This part joins a quadcopter's motor to the end of its arm tube. Datum: where the motor's upright axis crosses the tube's axis.

- Tube: 16 mm outside, 14 inside. It ends 28 mm from the motor's axis and has a level 3.3 mm cross hole 10 mm from that end.
- Motor: 44 mm across, with four M3 threads, 3.7 mm deep, on a 25 mm circle. The frame's M3 × 6 cap screws are used.
- Its shaft end stands 1.5 mm below the base, with a 7 mm washer. The rotating bell begins 4.2 mm above the base.
- Three 2.8 mm leads leave the base towards the tube and run inside it.
- Load: 23 N of lift and 0.5 N·m of torque.
- The motor must stay square to the tube.
- Every gram at the arm's end counts. Outdoors; 800 a year.

Holding the motor square calls for a machined seat and bore in one stiff piece, so I mill it from 6061. A clamp of two halves would add screws and could slip.

The tube enters 21 mm into a 16.2 mm bore, which leaves a thin bond line for epoxy. A tube of 15.9 mm has 0.3 mm of play there and could tilt by 0.8°, so a fixture must hold the seat parallel to the tube until the epoxy has set. A bolt through the tube's cross hole is the second hold. The socket is a 20 mm square bar with 8 mm corners and ends 26 mm from the motor's axis, 4 mm clear of the spinning bell.

The platform is 42 mm across and 4 mm thick, on a keel that continues the bar below it. Screw heads sink from below to leave 3 mm under them, so an M3 × 6 enters the motor by 3 mm and can't bottom in its 3.7 mm thread. A 10 mm hole clears the shaft's washer.

A 13 × 10 mm trough in the seat leads the wires down into a 13 mm throat and the tube. A pocket in the keel takes out weight.

CAD program (build123d, mm):

```python
"""Motor mount."""

import math
from build123d import *

CLEAR = {2: 2.4, 2.5: 2.8, 3: 3.3}
DRILL_POINT = 140
LEAD_IN = 0.3
TUBE_SEAT = 16.2  # leaves a bond line of 0.05 to 0.15 round a tube of 15.9 to 16.1
ARM_L, ARM_START, BOLT_INSET = 170, 11, 10
ARM_END = ARM_START + ARM_L
MOTOR_X, MOTOR_Z = 209, 4
MOUNT_W, MOUNT_CORNER = 20, 8
MOUNT_MOUTH, MOUNT_SHOULDER, MOUNT_THROAT = -49, -26, 13
MOUNT_SEAT_END = ARM_END - MOTOR_X
MOUNT_BOLT_X = MOUNT_SEAT_END - BOLT_INSET
MOUNT_EDGE = 1
PLATFORM_D, PLATFORM_UNDER, PLATFORM_EDGE = 42, 0, 2
PLATFORM_ARC = math.degrees(math.atan2(MOUNT_W / 2, MOUNT_SHOULDER) - math.acos(PLATFORM_D / 2 / math.hypot(MOUNT_W / 2, MOUNT_SHOULDER)))
KEEL_NOSE, KEEL_Z = 14.5, -5.5
KEEL_POCKET, KEEL_POCKET_X = (32, 8), -6
TROUGH, TROUGH_X, TROUGH_Z = (13, 10), -19.5, 1.8  # for the motor's leads
MOTOR_PCD = 25
MOTOR_SEAT_Z, MOTOR_HEAD_D, CLIP_HOLE_D = 1, 6.2, 10
UP = (Align.CENTER, Align.CENTER, Align.MIN)


def polar(radius, angle):
    return radius * math.cos(math.radians(angle)), radius * math.sin(math.radians(angle))


def circle_of(diameter, count, start=0):
    return [polar(diameter / 2, start + 360 * k / count) for k in range(count)]


def point_length(d):
    """Length of a drill's point."""
    return d / 2 / math.tan(math.radians(DRILL_POINT / 2))


def bore(d, at, way, depth, point=False, lead=0):
    """Sinks a hole into the part in hand, with a drill's point or a lead-in if asked."""
    mouth = Plane(at, z_dir=way)
    with Locations(mouth):
        Cylinder(d / 2, depth, align=UP, mode=Mode.SUBTRACT)
        if lead:
            Cone(d / 2 + lead, d / 2, lead, align=UP, mode=Mode.SUBTRACT)
    if point:
        with Locations(mouth.offset(depth)):
            Cone(d / 2, 0, point_length(d), align=UP, mode=Mode.SUBTRACT)


def platform_outline():
    """The motor's seat, running back into the socket."""
    w = MOUNT_W / 2
    x, y = polar(PLATFORM_D / 2, PLATFORM_ARC)
    with BuildSketch() as outline:
        with BuildLine():
            Polyline((x, y), (MOUNT_SHOULDER, w), (MOUNT_SHOULDER, -w), (x, -y))
            ThreePointArc((x, -y), (PLATFORM_D / 2, 0), (x, y))
        make_face()
    return outline.sketch


w = MOUNT_W / 2
with BuildPart() as mount:
    # socket and keel: one rounded bar with a round nose
    with BuildSketch(Plane.YZ.offset(MOUNT_MOUTH)):
        RectangleRounded(MOUNT_W, MOUNT_W, MOUNT_CORNER)
    extrude(amount=KEEL_NOSE - w - MOUNT_MOUTH)
    chamfer(mount.faces().sort_by(Axis.X)[0].edges(), MOUNT_EDGE)
    with BuildSketch(Plane.XZ) as nose:
        with Locations((KEEL_NOSE - w, 0)):
            Rectangle(w, MOUNT_W, align=(Align.MIN, Align.CENTER))
        fillet(nose.vertices().group_by(Axis.X)[-1], MOUNT_CORNER)
    revolve(axis=Axis((KEEL_NOSE - w, 0, 0), (0, 0, 1)))
    for z, align in ((MOTOR_Z, Align.MIN), (KEEL_Z, Align.MAX)):
        with Locations((MOUNT_SHOULDER, 0, z)):
            Box(60, 30, 10, align=(Align.MIN, Align.CENTER, align), mode=Mode.SUBTRACT)
    extrude(Plane.XY.offset(PLATFORM_UNDER) * platform_outline(), amount=MOTOR_Z - PLATFORM_UNDER, dir=(0, 0, 1))
    # the bevel under the rim, which runs out round at both ends
    rim, reach = PLATFORM_D / 2 + 0.5, PLATFORM_EDGE + 0.5
    with BuildSketch(Plane.XZ.rotated((0, 0, -PLATFORM_ARC))):
        Polygon((rim - reach, PLATFORM_UNDER), (rim, PLATFORM_UNDER), (rim, PLATFORM_UNDER + reach), align=None)
    revolve(axis=Axis.Z, revolution_arc=2 * PLATFORM_ARC, mode=Mode.SUBTRACT)
    with Locations(*[(*polar(rim, s * PLATFORM_ARC), PLATFORM_UNDER) for s in (-1, 1)]):
        Cone(reach - 0.02, 0, reach - 0.02, align=UP, mode=Mode.SUBTRACT)
    bore(TUBE_SEAT, (MOUNT_MOUTH, 0, 0), (1, 0, 0), MOUNT_SEAT_END - MOUNT_MOUTH, lead=LEAD_IN)
    bore(MOUNT_THROAT, (MOUNT_MOUTH, 0, 0), (1, 0, 0), MOUNT_SHOULDER - MOUNT_MOUTH, point=True)
    bore(CLEAR[3], (MOUNT_BOLT_X, w, 0), (0, -1, 0), MOUNT_W)
    with BuildSketch(Plane.XY.offset(KEEL_Z)):
        with Locations((KEEL_POCKET_X, 0)):
            SlotOverall(*KEEL_POCKET)
    extrude(amount=PLATFORM_UNDER - KEEL_Z, mode=Mode.SUBTRACT)
    with BuildSketch(Plane.XY.offset(TROUGH_Z)):
        with Locations((TROUGH_X, 0)):
            RectangleRounded(*TROUGH, 2.2)
    extrude(amount=MOTOR_Z - TROUGH_Z, mode=Mode.SUBTRACT)
    bore(CLIP_HOLE_D, (0, 0, KEEL_Z), (0, 0, 1), MOTOR_Z - KEEL_Z)
    for x, y in circle_of(MOTOR_PCD, 4, 45):
        bore(MOTOR_HEAD_D, (x, y, KEEL_Z), (0, 0, 1), MOTOR_SEAT_Z - KEEL_Z)
        bore(CLEAR[3], (x, y, KEEL_Z), (0, 0, 1), MOTOR_Z - KEEL_Z)

result = mount.part
```
